Behind the circuit board of an eight-port jack module, the solder tails need covering, the board needs support and the cables need an anchor. From the centre of the board's rear face, tails stand 1.2 mm proud in rows 4.9, 6.7 and 10.5 mm above centre. Terminal blocks 15.4 mm high begin 13.1 mm above and below it, and nothing should stand further back than they do. The board is 146 mm long, with M3 screws at 67 mm to each side that clamp this part, the board and the parts ahead of it. A plug pushes any port rearward with 30 N. Eight cables are fastened with ties up to 3.6 mm wide, and a flat area must remain for a wiring chart. It serves indoors up to 60 °C, to UL 94 V-0, in 60,000 pieces a year.

Between the two rows of terminals there is room for a shallow tray, 146 x 25.8 x 9 mm, with 0.2 mm to the blocks on each side. It is moulded in PBT-GF30 V0, which is stiff and creeps little under the screws.

Two ribs run the whole length, 2.5 mm above and below the middle. They touch the board clear of the solder tails and take the push of a plug. At mid-span it bends the tray with 30 x 134 / 4 = 1,005 N·mm, or about 11 MPa. Bosses of 7 mm carry the screws' clamp straight to the board.

Four bridges on the middle line, one for every two ports, take the ties. Each tunnel is 4 mm wide and 1.6 mm high, and is open to the inside so that the mould's core can form it without a slide. Ramps at its lips lift a tie's tip out again. The bridges end at 12.1 mm, 3.3 mm below the tips of the terminals' teeth.

Without draft, the core's posts would rub on the cavity's steel over 2.4 mm at every shot. So the posts lean by 3° there: along the tie, the openings measure 3.3 mm at the inside of the tray's floor and narrow to 3 mm under the bridge. The tunnels' sides have the 0.5° of the other walls, which leaves a tie 3.95 mm at the top.

The part in FreeCAD (millimetres):

```python
"""Rear cover. Hides the solder tails, backs the board against the push of a plug, and anchors the cables."""

from math import radians, tan

import FreeCAD as App
import Part
from FreeCAD import Vector

DRAFT, SHUT_OFF = 0.5, 3  # draft on plastic, and where steel shuts on steel
ROOT_R = 0.75
PORTS, PORT_PITCH = 8, 15.5
BOARD_L = 146
BOARD_R = 2.5
SCREW_PITCH = 134
SCREW_HOLE = 4  # leaves an M3 screw 0.5 of play all round, for the scatter of the threads that it enters
COVER_W, COVER_H, COVER_WALL, COVER_RIB, BOSS_D = 25.8, 9, 1.5, 1, 7
TIE_W, TIE_H, TIE_L, TIE_RAMP = 4, 1.6, 3, 0.8  # a bridge for every two ports, for cable ties up to 3.6 wide

X_AXIS, Z_AXIS = Vector(1, 0, 0), Vector(0, 0, 1)


def row(count, pitch):
    return [(i - (count - 1) / 2) * pitch for i in range(count)]


SCREW_X = row(2, SCREW_PITCH)
BLOCK_X = row(PORTS // 2, 2 * PORT_PITCH)


def wedge(a, b, h, lean_a, lean_b):
    """A block from -a to a and -b to b that stands h high, its sides leaning in by lean_a and lean_b."""
    block = Part.makeWedge(-a, 0, -b, lean_b - b, lean_a - a, a, h, b, b - lean_b, a - lean_a)
    return block.rotated(Vector(), X_AXIS, 90)


def prism(w, y0, y1, z0, z1, x=0, r=0, end_r=0, draft=DRAFT):
    """A block w wide from y0 to y1 that narrows by its draft from z0 to z1; r rounds its corners, end_r its end."""
    a, b, h = w / 2, (y1 - y0) / 2, abs(z1 - z0)
    lean = h * tan(radians(draft))
    if r:
        # two crossed blocks, with a quarter of a cone in each corner
        parts = [wedge(a - r, b, h, 0, lean)]
        corner = Part.makeCone(r, r - lean, h, Vector(), Z_AXIS, 90)
        for i, (sx, sy) in enumerate([(1, 1), (-1, 1), (-1, -1), (1, -1)]):
            centre = Vector(sx * (a - r), sy * (b - r), 0)
            parts.append(corner.rotated(Vector(), Z_AXIS, 90 * i).translated(centre))
        block = wedge(a, b - r, h, lean, 0).multiFuse(parts).removeSplitter()
    else:
        block = wedge(a, b, h, lean, lean)
    if end_r:
        block = block.makeFillet(end_r, [e for e in block.Edges if e.BoundBox.ZMin > h - 0.01])
    if z1 < z0:
        block = block.rotated(Vector(), X_AXIS, 180)
    return block.translated(Vector(x, (y0 + y1) / 2, z0))


def cover_room():
    inner = COVER_W / 2 - COVER_WALL
    return prism(BOARD_L - 2 * COVER_WALL, -inner, inner, 0, COVER_H - COVER_WALL, r=BOARD_R - COVER_WALL, end_r=ROOT_R)


def tie_tunnels():
    """Tunnels with the ramps at their lips, which lift a tie's tip out again. Their ends lean more than their sides, because the core shuts on the cavity there."""
    floor, top, lean = COVER_H - COVER_WALL, COVER_H + TIE_H, tan(radians(SHUT_OFF))
    ramp = TIE_L / 2 + (TIE_H + TIE_RAMP) * lean
    flank = [
        (TIE_L / 2 + (top - floor) * lean, floor),
        (ramp, COVER_H - TIE_RAMP),
        (ramp + TIE_RAMP, COVER_H),
        (TIE_L / 2, top),  # from the ramp up to here it cuts only air beside the bridge
    ]
    outline = flank + [(-y, z) for y, z in reversed(flank)]
    tunnels = []
    for x in BLOCK_X:
        wire = Part.makePolygon([Vector(x - TIE_W, y, z) for y, z in outline + outline[:1]])
        tunnel = Part.Face(wire).extrude(Vector(2 * TIE_W, 0, 0))
        tunnels.append(tunnel.common(prism(TIE_W, -TIE_L, TIE_L, floor, top, x)))
    return tunnels


under = COVER_H - COVER_WALL
cover = prism(BOARD_L, -COVER_W / 2, COVER_W / 2, 0, COVER_H, r=BOARD_R, end_r=COVER_WALL).cut(cover_room())
for y in row(2, BOSS_D - 2 * COVER_RIB):
    cover = cover.fuse(prism(BOARD_L - COVER_WALL, y - COVER_RIB / 2, y + COVER_RIB / 2, under, 0))

for x in SCREW_X:
    boss = Part.makeCone(BOSS_D / 2 - under * tan(radians(DRAFT)), BOSS_D / 2, under, Vector(x, 0, 0))
    cover = cover.fuse(boss)
cover = cover.removeSplitter()
for x in SCREW_X:
    hole = Part.makeCone(SCREW_HOLE / 2 + COVER_H * tan(radians(DRAFT)), SCREW_HOLE / 2, COVER_H, Vector(x, 0, 0))
    cover = cover.cut(hole)

for x in BLOCK_X:
    cover = cover.fuse(
        prism(TIE_W + 2 * COVER_WALL, -TIE_L / 2, TIE_L / 2, COVER_H, COVER_H + TIE_H + COVER_WALL, x)
    )
for tunnel in tie_tunnels():
    cover = cover.cut(tunnel)

result = cover.removeSplitter()
Part.show(result)
```
